- Middle length of the base under one column of a lathe stand. It joins a front and a back arm, which run out to the feet.
- Datum: its centre, X along it, Z up.
- Arms: 50 mm square tubes. Their axes meet this piece's axis at X = ±75 mm and turn 21° towards +Y, in the level plane.
- Column: its foot plate, 130 × 50 mm, sits centred on top. Two M10 bolts come down at X = ±47.5 mm, with nuts and 30 mm washers underneath, at 7.5 kN each. Water from the column drains at X = 0.
- Load: up to 610 N upwards at one foot, 269 mm from the datum along X.
- Damp garage.
- 10,000 a year.

The arms are 50 mm square, so I take the same outside size in S235 tube and the joints meet flush. Each end is sawn at 10.5°, half the turn, so both cut faces match.

The worst section is through a bolt hole: 610 N × 222 mm = 135 N·m on about 5,700 mm³, or 24 MPa. A 2.5 mm wall is plenty for that. The bolts' clamp on the hollow tube is the harder duty, which is why the nuts need their large washers.

Three 10.5 mm holes go through both walls in one pass: two for the bolts and the middle one as the drain. At 150 mm between the mitres' centres, the seams cross the top about 6 mm beyond the column's plate, clear of the weld beads. The piece is powder coated after welding.

The part in OpenSCAD (millimetres):

```openscad
// Base middle.

$fn = 96;

TUBE = 50;
TUBE_R = 4;
BASE_WALL = 2.5;
BOLT_HOLE = 10.5;  // ISO 273 fine clearance for M10, which leaves 0.3 after coating
MIDDLE_L = 150;
SPLAY = 21;
BASE_BOLT_PITCH = 95;
BASE_BOLT_XS = [-BASE_BOLT_PITCH / 2, BASE_BOLT_PITCH / 2];
BASE_HOLE_XS = concat(BASE_BOLT_XS, [0]);  // the middle hole drains the column through flange and base

module rounded_square(size, radius) {
    offset(r = radius)
        square(size - 2 * radius, center = true);
}

module tube(size, wall, length, radius = TUBE_R) {
    bore = size - 2 * wall;
    rotate([90, 0, 90])
        linear_extrude(height = length, center = true)
            difference() {
                rounded_square(size, radius);
                rounded_square(bore, radius - wall);
            }
}

// mitres
slope = TUBE * tan(SPLAY / 2);

module mitred() {
    linear_extrude(height = 2 * TUBE, center = true)
        polygon([
            [-MIDDLE_L / 2 - slope, -TUBE],
            [MIDDLE_L / 2 + slope, -TUBE],
            [MIDDLE_L / 2 - slope, TUBE],
            [-MIDDLE_L / 2 + slope, TUBE],
        ]);
}

module holes() {
    for (x = BASE_HOLE_XS)
        translate([x, 0, 0])
            cylinder(d = BOLT_HOLE, h = 2 * TUBE, center = true);
}

module middle() {
    difference() {
        intersection() {
            tube(TUBE, BASE_WALL, 2 * MIDDLE_L);
            mitred();
        }
        holes();
    }
}

middle();
```
